- Stands up from the floor of a pressure chamber and works a drain: when a specimen carrier slides in, it pushes back a sprung slider in the carrier.
- Heights are measured down from the chamber's axis. The floor is at 31.75 mm; a reamed 2.98 mm hole in it ends at 42 mm. The chamber's wall is brass.
- Slider: 7.96 mm across, its axis at 18 mm. With the carrier home, its end must be held 1.5 mm behind the hole's axis.
- The carrier straddles the pin with a notch, whose roof is at 15.5 mm.
- The slider's spring pushes with about 3 N.
- The only straight way to drive the pin home is a 3.5 mm passage in the wall directly above the hole.
- Wet with liquid CO2, ethanol and acetone, up to 83 bar all round. It must not work loose.
- 120 a year.

A plain 3 mm pin puts its rear side exactly 1.5 mm behind the hole's axis, where the slider has to stop. It also passes the 3.5 mm passage with 0.25 mm to spare all round.

It is 25 mm long: 10.25 mm in the floor and 14.75 mm above it. The top overlaps the slider by about 5 mm and stays 1.5 mm below the notch's roof. The spring bends it little: 3 N × 14.75 mm over 2.65 mm³ gives 17 MPa.

The foot has a 2.9 mm pilot, 3.5 mm long, which drops into the hole and holds the pin upright before it is driven. A straight knurl above the pilot, 6 mm long, then grips the wall, so no glue meets the solvent.

I turn it from 17-4PH stainless bar that is bought aged. It resists the wet solvents, and it is much harder than a brass wall, so the knurl bites. Both ends are chamfered.

CAD program (build123d, mm):

```python
"""Locating pin. z = 0 is its foot, at the hole's end 42 mm below the chamber's axis; z points up."""

from build123d import *

EDGE = 0.5
FINE_EDGE = 0.3
PIN_D = 3
PIN_L = 25
PILOT_D = 2.9
PILOT_L = 3.5


def barrel(d, z0, z1, edge=EDGE):
    """The outline of a cylinder with both edges chamfered."""
    return [(d - 2 * edge, z0), (d, z0 + edge), (d, z1 - edge), (d - 2 * edge, z1)]


def turned(outline, mode=Mode.ADD):
    """Revolves an outline of (diameter, z) about z."""
    with BuildSketch(Plane.XZ) as section:
        Polygon((0, outline[0][1]), *[(d / 2, z) for d, z in outline], (0, outline[-1][1]), align=None)
    revolve(section.sketch.faces(), Axis.Z, mode=mode)


PIN = [*barrel(PILOT_D, 0, PIN_L, FINE_EDGE)[:2], (PILOT_D, PILOT_L - FINE_EDGE), (PIN_D, PILOT_L), *barrel(PIN_D, 0, PIN_L, FINE_EDGE)[2:]]

with BuildPart() as pin:  # the straight knurl that grips at its foot is drawn plain
    turned(PIN)

result = pin.part
```
